Design the front closure of a thruster's pressure housing. It carries the only electrical connector. The datum is the front end face of the housing tube.
- Tube: 53 mm outside, 47 mm bore, with a mouth of 47.7 mm for the first 5.2 mm. Four M2.5 screws come in radially 3.5 mm behind the datum, the first at 45°. They are 4 mm long and end 0.1 mm below the tube's surface.
- Connector: a 7/16-20 UNF stud 12.7 mm long, on the axis, under a 19 mm hexagon with a 12 × 1.5 mm O-ring in its face. It needs a flat seat.
- Electronics: capacitors within 18.4 mm radius reach 6.3 mm ahead of the datum, and wire loops reach 9 mm ahead. Screw heads at 19.5 mm radius start 16.7 mm behind it.
- It must go on without turning, because the leads are already plugged in.
- Seawater at 15.1 MPa outside, dry inside. 350 a year.

The leads rule out a threaded joint, so a plain 46.95 mm spigot enters the tube. It is 15 mm long, which stops short of the screw heads. Two grooves at 8.5 and 12 mm take 1.5 mm O-rings in 1.15 mm of height. Four blind pockets for the screw tips lie on their wet side, with floors at 22.4 mm radius.

I turn it from titanium grade 2 bar, hollow side first. The nose is 12 mm thick, which gives the stud nearly its full thread. As a plate over the 38 mm hollow it bears about 1.24 × 15.1 × (19 / 12)² = 47 MPa, perhaps double at the stud hole, against 275 MPa yield. A 4 mm radius rounds the hollow's corner.

The hollow clears the capacitors by 0.6 mm and ends 12 mm ahead of the tube, beyond the wire loops. Outside, an arc runs from the 53 mm diameter to the flat seat.

CAD program (CadQuery, mm):

```python
"""Dome. z = 0 is the flat seat at the nose and z points to the tail, so the datum, the tube's front end face, is at z = DOME_L."""

import math
import cadquery as cq

HOUSING_D = 53
NOSE_D = 36
NOSE_R = 3
DOME_L, DOME_STRAIGHT = 24, 3
SEAM = 0.2  # edge break at each seam
SET_SCREW_L = 4
POCKET_D = 2.8
SET_SCREW_FROM_SEAM, SET_SCREW_ANGLE = 3.5, 45
DOME_SCREWS = 4
JOINT_POCKET_R = 22.4
STUD_D = 11.11
PLAY = 0.05  # a spigot is this much under its bore, H8/f7
BORE = 47
DOME_SPIGOT_L = 15
SPIGOT_D = BORE - PLAY
SEAL_GROOVE_W = 2.1
SEAL_GROOVE_DEPTH = 1.15
SEALS_FROM_SEAM = (8.5, 12)
DOME_WALL, DOME_BORE, DOME_INSIDE_R = 12, 38, 4


def angles(count, first=0):
    return [first + 360 / count * k for k in range(count)]


def seal_groove(middle):
    return (
        cq.Workplane("XY", origin=(0, 0, middle - SEAL_GROOVE_W / 2))
        .circle(HOUSING_D / 2)
        .circle(BORE / 2 - SEAL_GROOVE_DEPTH)
        .extrude(SEAL_GROOVE_W)
    )


end = DOME_L + DOME_SPIGOT_L

# The dome's arc leaves the straight part tangentially and aims at the edge of the nose
shoulder = (HOUSING_D / 2, DOME_L - DOME_STRAIGHT)
run = (HOUSING_D - NOSE_D) / 2
arc_r = (run**2 + shoulder[1] ** 2) / (2 * run)
arc_x = shoulder[0] - arc_r

# The nose radius touches that arc from inside, and the flat seat
nose_x = arc_x + math.sqrt((arc_r - NOSE_R) ** 2 - (shoulder[1] - NOSE_R) ** 2)
reach = arc_r / (arc_r - NOSE_R)
nose_start = (
    arc_x + (nose_x - arc_x) * reach,
    shoulder[1] + (NOSE_R - shoulder[1]) * reach,
)

dome = (
    cq.Workplane("XZ")
    .moveTo(0, 0)
    .lineTo(0, DOME_L)
    .lineTo(HOUSING_D / 2 - SEAM, DOME_L)
    .lineTo(HOUSING_D / 2, DOME_L - SEAM)
    .lineTo(*shoulder)
    .tangentArcPoint(nose_start, relative=False)
    .tangentArcPoint((nose_x, 0), relative=False)
    .close()
    .revolve(360, (0, 0, 0), (0, 1, 0))
)

spigot = (
    cq.Workplane("XY", origin=(0, 0, DOME_L))
    .circle(SPIGOT_D / 2)
    .extrude(DOME_SPIGOT_L)
    .faces(">Z")
    .edges()
    .chamfer(0.6)
)

hollow = (
    cq.Workplane("XZ")
    .moveTo(0, 0)
    .lineTo(STUD_D / 2, 0)
    .lineTo(STUD_D / 2, DOME_WALL)
    .lineTo(DOME_BORE / 2 - DOME_INSIDE_R, DOME_WALL)
    .tangentArcPoint((DOME_BORE / 2, DOME_WALL + DOME_INSIDE_R), relative=False)
    .lineTo(DOME_BORE / 2, end)
    .lineTo(0, end)
    .close()
    .revolve(360, (0, 0, 0), (0, 1, 0))
)

dome = dome.union(spigot).cut(hollow)
dome = dome.faces(">Z").edges(cq.selectors.RadiusNthSelector(0)).chamfer(0.5)

for seal in SEALS_FROM_SEAM:
    dome = dome.cut(seal_groove(DOME_L + seal))

pocket = (
    cq.Workplane("YZ", origin=(JOINT_POCKET_R, 0, DOME_L + SET_SCREW_FROM_SEAM))
    .circle(POCKET_D / 2)
    .extrude(SET_SCREW_L)
)
for angle in angles(DOME_SCREWS, SET_SCREW_ANGLE):
    dome = dome.cut(pocket.rotate((0, 0, 0), (0, 0, 1), angle))

result = dome
```
